Each finger of a folding gripper has an upper segment made of two hinged panels; design one of them. Datum: the vertex next to the palm; X along the spine, Y into the panel.

The hinge pins are 2 mm, with a 3.4 mm head and, under it, 3 mm of straight knurl, 2.1 mm across, that bites into the knuckle it enters by. They go in from the free edge, and on the spine from the finger's end. All three hinges use these pins and 6 mm knuckles:

- Spine, on X, 72 mm to the next vertex. The twin panel has knuckles at X 28 to 32 and 48 to 52, and holds the pin. It folds upward, each half by 20 to 64°.
- Palm crease, from the datum to (32, 20). The palm's knuckle lies 18.0 to 33.4 mm along it and runs free. It folds downward to 135°.
- Finger crease, from (72, 0) to (57.5, 20). The finger's knuckle lies 11.0 to 20.4 mm from the spine and runs free. It folds downward to 148°.

The twins are pinned together first, then slid onto the palm as a pair; the finger's pair follows. The fingertip carries 14 N at stall. Twenty a year, indoors.

Three hinge axes must lie in one plane and meet exactly at the vertices, so the panel is built about its middle plane and printed flat in PA12, then reamed.

Along both cross creases it has the outer knuckles, each 4 mm long. Their bores are 2.00 mm, to hold the pins that the neighbours run on. On the spine it has the middle knuckle, 15.4 mm long and reamed to 2.03 mm, with small thrust collars.

The free edge is 2.4 mm thick. A keel rises to 5.5 mm above the middle plane, out to 13 mm from the spine, to take the twist from the fingertip. It slopes away toward the creases.

The spine edge is bevelled above and the cross edges below, each toward its fold. The notches for the neighbours' knuckles are slanted so that both hinges of a pinned pair can slide together at once. The sharp corners stop 4 mm short of the vertices.

CAD program (FreeCAD, mm):

```python
"""Upper panel B."""

import FreeCAD as App
import Part
from FreeCAD import Vector
from math import atan, cos, degrees, radians, sin, tan

FOLD = 30
FOLD_SHUT = 64
INNER_ANGLE, OUTER_ANGLE = 32, 54  # cross creases to the spine
UPPER_LENGTH = 72
PANEL_WIDTH, PANEL_THICK = 20, 2.4  # spine to free edge
CREASE_GAP = 0.4  # each panel stands back from its crease
BEVEL_FOLD = FOLD_SHUT + 2  # the bevelled edges close up just beyond the stroke
KEEL_DEPTH, KEEL_AT = 5.5, 13  # keel in the trough of each panel, which takes the drive's twist
KEEL_RUN_OUT = 25  # slope of a keel or crown down to a crease
VERTEX_TRIM = 4  # the sharp corners stop short of the vertices
FACE = PANEL_THICK / 2
INNER_RUN = PANEL_WIDTH / tan(radians(INNER_ANGLE))
OUTER_RUN = PANEL_WIDTH / tan(radians(OUTER_ANGLE))
BARREL_D, LONG_PIN, SHORT_PIN = 6, 24, 18
PIN_D, PIN_RUN = 2, 0.03  # play of the reamed running bores
PIN_HEAD = 1.7
KNUCKLE_RAMP = 12  # slope that leads each knuckle into its panel's face
OUTER_KNUCKLE = 4  # length
THRUST_D, THRUST_PLAY = 4, 0.05  # milled collars on the middle knuckle, and the play at each
END_PLAY, BARREL_PLAY, LEAD_IN, RUN_OUT = 0.3, 0.4, 0.3, 1.2
TOOL_ROOM, HEAD_ROOM = 5.2, 3  # across and along: the edges stand back for the countersink, the pin's head and the pliers
INNER_CREASE = PANEL_WIDTH / sin(radians(INNER_ANGLE))
OUTER_CREASE = PANEL_WIDTH / sin(radians(OUTER_ANGLE))
INNER_BARREL = (INNER_CREASE - LONG_PIN, INNER_CREASE)  # from and to, along the crease
OUTER_BARREL = (OUTER_CREASE - SHORT_PIN, OUTER_CREASE)
UPPER_BARREL_AT = 28
UPPER_BARREL = (UPPER_BARREL_AT, UPPER_BARREL_AT + LONG_PIN)
HUB_D = 9
FRONT, REAR = -1, 1


def crease_fold(angle, fold=FOLD):
    """How far a crease at that angle to the spine is folded from flat."""
    return 2 * degrees(atan(tan(radians(fold)) / cos(radians(angle))))


def polar(radius, angle):
    return radius * cos(radians(angle)), radius * sin(radians(angle))


def crease(x, angle, side, into):
    """Placement across the crease that leaves the spine at x: its Z runs along the crease, its X into the panel."""
    along, across = polar(1, angle)
    x_dir = Vector(into * across, -into * side * along, 0)
    z_dir = Vector(along, side * across, 0)
    return App.Placement(Vector(x, 0, 0), App.Rotation(x_dir, z_dir.cross(x_dir), z_dir, "ZXY"))


def spine(side):
    return crease(0, 0, side, -1)


def upper_creases(side):
    return crease(0, INNER_ANGLE, side, 1), crease(UPPER_LENGTH, 180 - OUTER_ANGLE, side, -1)


def y_sign(plane):
    """1 where the placement's Y points up, -1 where it points down."""
    return round(plane.Rotation.multVec(Vector(0, 1, 0)).z)


def prism(plane, corners, start, end):
    """A profile across the placement's Z, extruded from start to end along it."""
    points = [Vector(x, y, start) for x, y in corners]
    solid = Part.Face(Part.makePolygon(points + points[:1])).extrude(Vector(0, 0, end - start))
    solid.Placement = plane
    return solid


def knuckle_spans(barrel, outer, play=0):
    """The outer two knuckles of a barrel, or its middle one, each grown by the play."""
    start, end = barrel
    spans = [(start, start + OUTER_KNUCKLE), (end - OUTER_KNUCKLE, end)] if outer else [(start + OUTER_KNUCKLE + END_PLAY, end - OUTER_KNUCKLE - END_PLAY)]
    return [(a - play, b + play) for a, b in spans]


def bore_spans(barrel, outer):
    """The same, with the middle knuckle's thrust collars."""
    return knuckle_spans(barrel, outer, 0 if outer else END_PLAY - THRUST_PLAY)


def pin_hole(outer, pin=PIN_D):
    return pin if outer else pin + PIN_RUN


def pin_way(pin=PIN_D):
    return PIN_HEAD * pin + 2 * END_PLAY


def make_section(side, valley=False):
    """A panel's section, with the keel on the face toward which its spine folds."""
    up = -1 if valley else 1
    corners = [(0, FACE), (0, -KEEL_DEPTH), (KEEL_AT, -KEEL_DEPTH), (PANEL_WIDTH, -FACE), (PANEL_WIDTH, FACE)]
    points = [Vector(-2 * UPPER_LENGTH, side * y, up * z) for y, z in corners]
    return Part.Face(Part.makePolygon(points + points[:1])).extrude(Vector(4 * UPPER_LENGTH, 0, 0))


def cut_wedge(panel, plane, *corners):
    """Cuts along a whole crease. The corners are (into the panel, toward its outer face)."""
    up = y_sign(plane)
    return panel.cut(prism(plane, [(x, up * z) for x, z in corners], -2 * UPPER_LENGTH, 2 * UPPER_LENGTH))


def cut_bevel(panel, plane, angle, valley=False):
    """Sets the edge back from its crease and bevels the face toward which it folds."""
    out = -HUB_D if valley else HUB_D
    run = HUB_D * tan(radians(crease_fold(angle, BEVEL_FOLD) / 2))
    return cut_wedge(panel, plane, (-BARREL_D, out), (-BARREL_D, -out), (CREASE_GAP + run, -out), (CREASE_GAP, 0), (CREASE_GAP, out))


def cut_run_out(panel, plane):
    """Brings the outer face down to the panel's thickness at a crease."""
    return cut_wedge(panel, plane, (-BARREL_D, FACE), (CREASE_GAP, FACE), (CREASE_GAP + (HUB_D - FACE) / tan(radians(KEEL_RUN_OUT)), HUB_D), (-BARREL_D, HUB_D))


def add_ramps(panel, plane, barrel, outer, valley=False):
    """Blends this panel's knuckles into the face that is away from the fold."""
    up = y_sign(plane) * (-1 if valley else 1)
    x, z = polar(BARREL_D / 2, 90 - KNUCKLE_RAMP)
    corners = [(x, 0), (x, up * z), (x + (z - FACE) / tan(radians(KNUCKLE_RAMP)), up * FACE)]
    for start, end in knuckle_spans(barrel, outer):
        panel = panel.fuse(prism(plane, corners, start, end))
    return panel


def cut_outline(panel, *corners):
    return panel.common(prism(App.Placement(), corners, -HUB_D, HUB_D))


def make_round(plane, span, diameter):
    solid = Part.makeCylinder(diameter / 2, span[1] - span[0], Vector(0, 0, span[0]))
    solid.Placement = plane
    return solid


def cut_lead_in(panel, plane, at, way, diameter):
    """Chamfers a bore that runs along the placement's Z. way: 1 or -1, into the bore."""
    cone = Part.makeCone(diameter / 2 + LEAD_IN, diameter / 2 - LEAD_IN, 2 * LEAD_IN, Vector(0, 0, at), Vector(0, 0, way))
    cone.Placement = plane
    return panel.cut(cone)


def cut_bore(panel, plane, spans, diameter, past=0):
    """One bore through these spans, with a lead-in at both ends of each."""
    panel = panel.cut(make_round(plane, (spans[0][0] - past, spans[-1][1] + past), diameter))
    for start, end in spans:
        panel = cut_lead_in(panel, plane, start, 1, diameter)
        panel = cut_lead_in(panel, plane, end, -1, diameter)
    return panel


def add_hinge(panel, plane, barrel, outer, slant=None, pin_end=1):
    """Notches for the mate's knuckles, then this panel's own with their bore.
    slant: the angle at which the mate slides in. pin_end: the end of the barrel that the pin enters."""
    room = BARREL_D + 2 * BARREL_PLAY
    for start, end in knuckle_spans(barrel, not outer, END_PLAY):
        notch = Part.makeBox(room, 2 * HUB_D, end - start, Vector(-room / 2, -HUB_D, start))
        notch.Placement = plane
        panel = panel.cut(notch)
        if slant:
            notch = Part.makeBox(2 * room, room, end - start, Vector(0, -room / 2, start))
            turn = App.Rotation(Vector(0, 0, 1), y_sign(plane) * (slant - 90))
            notch.Placement = plane * App.Placement(Vector(0, 0, 0), turn)
            panel = panel.cut(notch)
    if outer:
        panel = panel.cut(make_round(plane, (barrel[pin_end] - HEAD_ROOM, barrel[pin_end] + HEAD_ROOM), TOOL_ROOM))
    else:
        panel = panel.fuse(make_round(plane, bore_spans(barrel, outer)[0], THRUST_D))
    for span in knuckle_spans(barrel, outer):
        panel = panel.fuse(make_round(plane, span, BARREL_D))
    return cut_bore(panel, plane, bore_spans(barrel, outer), pin_hole(outer), RUN_OUT)


side = REAR

hinges = list(zip(upper_creases(side), (INNER_ANGLE, OUTER_ANGLE), (INNER_BARREL, OUTER_BARREL)))
panel = make_section(side, valley=True)
panel = cut_outline(panel, (0, 0), (UPPER_LENGTH, 0), (UPPER_LENGTH - OUTER_RUN, side * PANEL_WIDTH), (INNER_RUN, side * PANEL_WIDTH))
panel = panel.common(Part.makeBox(UPPER_LENGTH - 2 * VERTEX_TRIM, 3 * PANEL_WIDTH, 2 * HUB_D, Vector(VERTEX_TRIM, -1.5 * PANEL_WIDTH, -HUB_D)))
for plane, angle, barrel in hinges:
    panel = cut_run_out(panel, plane)
for plane, angle, barrel in hinges:
    panel = add_ramps(panel, plane, barrel, outer=True)
panel = add_ramps(panel, spine(side), UPPER_BARREL, outer=side == FRONT, valley=True)
for plane, angle, barrel in hinges:
    panel = cut_bevel(panel, plane, angle)
    panel = add_hinge(panel, plane, barrel, outer=True, slant=crease_fold(angle) / 2)
panel = cut_bevel(panel, spine(side), 0, valley=True)
panel = panel.cut(make_round(spine(side), (UPPER_BARREL[1], UPPER_LENGTH), pin_way()))
panel = add_hinge(panel, spine(side), UPPER_BARREL, outer=side == FRONT)

result = panel.removeSplitter()
Part.show(result)
```
